The part sought here holds a 42 mm gearmotor in line behind the front cap of an underwater drive, inside the dry housing's 46 mm bore. Its cap-side end is the datum. There the cap offers a boss, 39.95 mm across and 23.2 mm long, with four radial M3 threads at 8.5 mm, for countersunk screws, and a 3 mm dowel at 3 mm, midway between two threads and standing 2.5 mm out.

The gearmotor's face lies at 51.5 mm, with a 25 mm pilot 2.5 mm high and four M4 threads on a 32 mm circle, one of them in line with the dowel. A 24 mm coupling turns between, and its halves meet at 27.5 mm, where the fitter must see them engage. The part reacts 5.4 N·m at peak. Three hundred a year are wanted.

Concentricity decides the shape: a cup whose 40 mm socket and 25 mm pilot bore are cut in one chucking, so that boss and gearhead line up. It is turned from 6061-T6 bar, milled and anodised.

The outside is 45.6 mm, 0.2 mm clear of the housing all round. That leaves a 2.8 mm wall, enough to sink the M3 countersunk heads 0.3 mm under the surface. At 20 mm from the axis, 5.4 N·m puts 5,400 / 20 / 4 = 68 N on each screw.

The 5 mm floor carries the M4 screws, whose heads lie inside the cup, outside the coupling.

A notch 3.2 mm wide and 5 mm long, open at the end, slides over the dowel and sets the angle before the screws go in. An 8 mm hole at 27.5 mm, just past the boss, shows the coupling engage.

CAD program (CadQuery, mm):

```python
"""Motor adapter."""

import math
import cadquery as cq

CAP_T = 5.5
EDGE = 0.3  # broken edges
LEAD = 0.5  # lead-in chamfers
CORNER_R = 0.5  # turned inside corners
SCREWS = 4
DOWEL_D = 3
DOWEL_TURN = 45  # midway between two screws
SPIGOT_L = 9
SPIGOT_END = CAP_T + SPIGOT_L
BEARING_W = 8
SPACER_L = 7
BEARING_AT = 11.5
SPACER_AT = BEARING_AT + BEARING_W
BEARINGS_AT = (BEARING_AT, SPACER_AT + SPACER_L)
CLIP_PLAY = 0.1  # between the shaft's bearings and the circlips that hold them
CLIP_AT = BEARINGS_AT[1] + BEARING_W + CLIP_PLAY
CLIP_SLOT = 1.1
SLIDER_T = 5.5
TANG_AT = CLIP_AT + CLIP_SLOT + 0.8
SHAFT_END = TANG_AT + SLIDER_T
END_PLAY = 1
HUB_AT = TANG_AT + END_PLAY
WEB_T = 1
SOCKET_FLOOR = SLIDER_T + WEB_T
MOTOR_PILOT_D = 25
MOTOR_SHAFT_L = 22
MOTOR_PCD = 32
MOTOR_TURN = 45
MOTOR_CLEAR_D = 4.5
MOTOR_AT = HUB_AT + SOCKET_FLOOR + MOTOR_SHAFT_L
ADAPTER_D, ADAPTER_BORE, ADAPTER_FLOOR = 45.6, 40, 5
ADAPTER_L = MOTOR_AT - SPIGOT_END
RADIAL_HEAD_D = 6.72
RADIAL_CLEAR_D, RADIAL_SUNK = 3.4, 0.3
RADIAL_AT = SPACER_AT + SPACER_L / 2
NOTCH_W, NOTCH_L = DOWEL_D + 0.2, 5
SIGHT_D, SIGHT_TURN = 8, -90  # a hole through which the coupling's halves are seen to engage


def polar(r, angle):
    return r * math.cos(math.radians(angle)), r * math.sin(math.radians(angle))


def radial(d, z, angle):
    """A workplane on a cylinder, with its Z away from the axis."""
    x, y = polar(d / 2, angle)
    return cq.Workplane(cq.Plane(origin=(x, y, z), xDir=(0, 0, 1), normal=(x, y, 0)))


RADIAL_TURNS = [360 * k / SCREWS for k in range(SCREWS)]

floor = ADAPTER_L - ADAPTER_FLOOR
outer_r, bore_r, pilot_r = ADAPTER_D / 2, ADAPTER_BORE / 2, MOTOR_PILOT_D / 2

# The turned body, with its chamfers and inside corner
adapter = (
    cq.Workplane("XZ")
    .moveTo(bore_r + LEAD, 0)
    .lineTo(outer_r - EDGE, 0)
    .lineTo(outer_r, EDGE)
    .lineTo(outer_r, ADAPTER_L - LEAD)
    .lineTo(outer_r - LEAD, ADAPTER_L)
    .lineTo(pilot_r + LEAD, ADAPTER_L)
    .lineTo(pilot_r, ADAPTER_L - LEAD)
    .lineTo(pilot_r, floor + EDGE)
    .lineTo(pilot_r + EDGE, floor)
    .lineTo(bore_r - CORNER_R, floor)
    .tangentArcPoint((bore_r, floor - CORNER_R), relative=False)
    .lineTo(bore_r, LEAD)
    .close()
    .revolve(360, (0, 0, 0), (0, 1, 0))
)

# Motor screw holes
adapter = adapter.cut(
    cq.Workplane("XY", origin=(0, 0, floor))
    .polarArray(MOTOR_PCD / 2, MOTOR_TURN, 360, SCREWS)
    .circle(MOTOR_CLEAR_D / 2)
    .extrude(ADAPTER_FLOOR)
)

# Radial screw holes
for turn in RADIAL_TURNS:
    adapter = adapter.copyWorkplane(radial(ADAPTER_D, RADIAL_AT - SPIGOT_END, turn)).cskHole(
        RADIAL_CLEAR_D, RADIAL_HEAD_D + 2 * RADIAL_SUNK, 90, depth=ADAPTER_D - ADAPTER_BORE
    )

# Dowel notch in the end face, with its lead-in
notch = (
    cq.Workplane("YZ")
    .polyline([
        (-NOTCH_W / 2 - LEAD, 0),
        (NOTCH_W / 2 + LEAD, 0),
        (NOTCH_W / 2, LEAD),
        (NOTCH_W / 2, NOTCH_L),
        (-NOTCH_W / 2, NOTCH_L),
        (-NOTCH_W / 2, LEAD),
    ])
    .close()
    .extrude(ADAPTER_D)
    .rotate((0, 0, 0), (0, 0, 1), DOWEL_TURN)
)
adapter = adapter.cut(notch)

# Sight hole
adapter = adapter.cut(
    radial(ADAPTER_D, SHAFT_END - SPIGOT_END, SIGHT_TURN)
    .circle(SIGHT_D / 2)
    .extrude(-(ADAPTER_D - ADAPTER_BORE))
)

result = adapter
```
